Two of a drone's four propellers turn clockwise seen from above. Design their blade.

- Two blades a hub, each free to swing 104° either way on a pivot 42 mm from the rotor's axis.
- Propeller diameter 1,084 mm.
- Hub faces 12.3 mm apart, with a 1 mm plastic washer against each.
- The pivot is an 8 mm screw in a bronze bush, 15 mm outside and 10 mm long, with a middle collar 32 mm across and 1.5 mm thick. The bush is to be built into the blade.
- Speed 2,750 rpm in hover, 3,800 at peak. Allow 6.9 kN of pull at the pivot.
- Lift up to 165 N a blade.
- 0 to 40 °C, wet with farm chemicals; crews replace blades often, so they must be cheap.
- 12,000 a year.

Cheap, frequent replacement at 12,000 a year means one shot in a mould, with the bush as an insert. PA6-GF30 gives stiffness at a low price. Damp heat softens it, so a whirl test must prove both root and flutter margin.

The root is a 40 mm disc, 10 mm thick, which leaves 0.3 mm of play between the washers. Across the eye, 6.9 kN on 225 mm² is 31 MPa. The bush's collar keys it in and splits the root into two equal walls.

Beyond the root the blade is solid and at most 6.2 mm thick. That is heavy for moulding, so first shots are cut open to look for voids. It is thickest ahead of mid-chord, and each section's centroid lies near the line of pull, which helps against twist and flutter. The chord peaks at 81 mm, 157 mm from the rotor's axis. Pitch falls from 10.8° there to 6° at the tip. The leading edge faces clockwise.

The root also fits the counter-clockwise hubs, either way up, so a crew could fit an unmarked blade that lifts too little or pushes down. "CW TOP" therefore stands on the upper face, 100 mm from the rotor's axis, in raised letters 5 mm high and 0.3 mm proud. The letters don't stop a wrong fit: crews must still check them against the way the rotor turns.

CAD program (CadQuery, mm):

```python
"""Blade CW. The origin is the middle of the pivot, 42 mm from the rotor's axis; x points out along the blade and z up.
The radii in BLADE are measured from the rotor's axis."""

import math
import cadquery as cq

BOTH = (1, -1)
HUB_GAP = 12.3
BLADE = [(52, 16, -16, 6, 4.5, 0, 0), (87, 23.5, -27.5, 6.2, 2.8, 1, 4), (122, 28.5, -44.5, 6.2, 1.3, 3, 9), (157, 29.5, -51.5, 6.2, 1, 4, 10.8), (192, 30, -48.5, 6.2, 1, 4, 10.6), (227, 30.5, -44.5, 6.2, 1, 4, 10.2),
         (262, 30.5, -40.5, 6.2, 1, 4, 9.8), (297, 30.5, -36.5, 6.2, 1, 4, 9.4), (332, 30.5, -32.5, 6.2, 1, 4, 9), (367, 29.5, -28.5, 6.1, 1, 4, 8.6), (402, 28, -24.5, 5.7, 1, 4, 8.2),
         (437, 25, -20.5, 5, 1, 4, 7.7), (472, 21, -16.5, 4.1, 1, 4, 7.2), (507, 15, -12.5, 3, 1, 4, 6.6), (542, 8, -8.5, 1.9, 1, 4, 6)]
BLADE_PIVOT = 42
BLADE_ROOT_T = HUB_GAP - 2.3
BLADE_ROOT_R = 20
BLADE_BOLT = 8
BLADE_BUSH_D = 15
BLADE_COLLAR_D = 32
BLADE_COLLAR_T = 1.5
MARK_R, MARK_H = 100, 0.3  # the mark's middle, from the rotor's axis, and how far it stands proud
MARK_L, MARK_W = 29, 5
MARK = [[(0, 0), (4, 0), (4, 1), (1, 1), (1, 4), (4, 4), (4, 5), (0, 5)],  # C
        [(5, 5), (6, 5), (7, 1.7), (8, 5), (9, 5), (10, 1.7), (11, 5), (12, 5), (10.5, 0), (9.5, 0), (8.5, 3.3), (7.5, 0), (6.5, 0)],  # W
        [(15, 5), (19, 5), (19, 4), (17.5, 4), (17.5, 0), (16.5, 0), (16.5, 4), (15, 4)],  # T
        [(20, 0), (24, 0), (24, 5), (20, 5)],  # O
        [(25, 0), (26, 0), (26, 2), (29, 2), (29, 5), (25, 5)]]  # P
MARK_EYES = [[(21, 1), (23, 1), (23, 4), (21, 4)], [(26, 3), (28, 3), (28, 4), (26, 4)]]  # the openings in O and P


def blade_line(row, share, side):
    """A point of a blade section, share of the chord behind the leading edge: on top (side 1), underneath (-1) or between (0)."""
    radius, lead, trail, thick, edge, camber, angle = row
    y = lead + (trail - lead) * share
    swell = math.sin(math.pi * share ** 0.55) ** 0.8
    arch = camber / 100 * (lead - trail) * (math.sin(math.pi * share ** 0.7) - 0.7)  # each section's centroid lies near the line of the pull
    return cq.Vector(radius - BLADE_PIVOT, y, y * math.tan(math.radians(angle)) + arch + side * (edge + (thick - edge) * swell) / 2)


def make_blade_bush():
    """The root is moulded round it; its collar keys it in, spreads the pull and parts the root into two even walls."""
    r, h, bore = BLADE_BUSH_D / 2, BLADE_ROOT_T / 2, BLADE_BOLT / 2 + 0.025
    rim, t = BLADE_COLLAR_D / 2, BLADE_COLLAR_T / 2
    profile = [(bore, -h), (r, -h), (r, -t - 0.5), (r + 0.5, -t), (rim, -t), (rim, t), (r + 0.5, t), (r, t + 0.5), (r, h), (bore, h)]
    return cq.Workplane("XZ").polyline(profile).close().revolve(360, (0, 0), (0, 1))


def blade_body():
    shares = (0, 0.02, 0.08, 0.2, 0.38, 0.6, 0.8, 1)
    sections = []
    for row in BLADE:
        top, under = ([blade_line(row, share, side) for share in shares] for side in BOTH)
        curves = [cq.Edge.makeSpline(points, parameters=[share ** 0.7 for share in shares]) for points in (top, under)]
        sections.append(cq.Wire.assembleEdges([curves[0], cq.Edge.makeLine(top[-1], under[-1]), curves[1], cq.Edge.makeLine(under[0], top[0])]))
    r, h = BLADE_ROOT_R, BLADE_ROOT_T / 2
    root = (
        cq.Workplane("YZ")
        .polyline([(0, -h), (r - 0.12, -h), (r, 0), (r - 0.12, h), (0, h)])
        .close()
        .revolve(360, (0, 0), (0, 1))
        .faces("|Z")
        .edges()
        .fillet(0.8)
    )
    return root.union(cq.Workplane(obj=cq.Solid.makeLoft(sections)))


def make_blade_ccw():
    bolt_hole = cq.Workplane("XY", origin=(0, 0, -10)).circle((BLADE_BOLT + 1) / 2).extrude(20)
    return blade_body().cut(make_blade_bush()).cut(bolt_hole)


def raised_mark(blade):
    """The letters CW TOP, which follow the blade's upper face and stand evenly proud of it."""
    mark = cq.Workplane("XY", origin=(MARK_R - BLADE_PIVOT - MARK_L / 2, -MARK_W / 2, 0))
    for corners in MARK + MARK_EYES:
        mark = mark.polyline(corners).close()
    return mark.extrude(10).intersect(blade.translate((0, 0, MARK_H)))


# two of the four propellers are of the other hand, or the aircraft could not hold its heading
blade = make_blade_ccw().mirror("XZ")
result = blade.union(raised_mark(blade))  # after the mirroring, so that it can be read
```
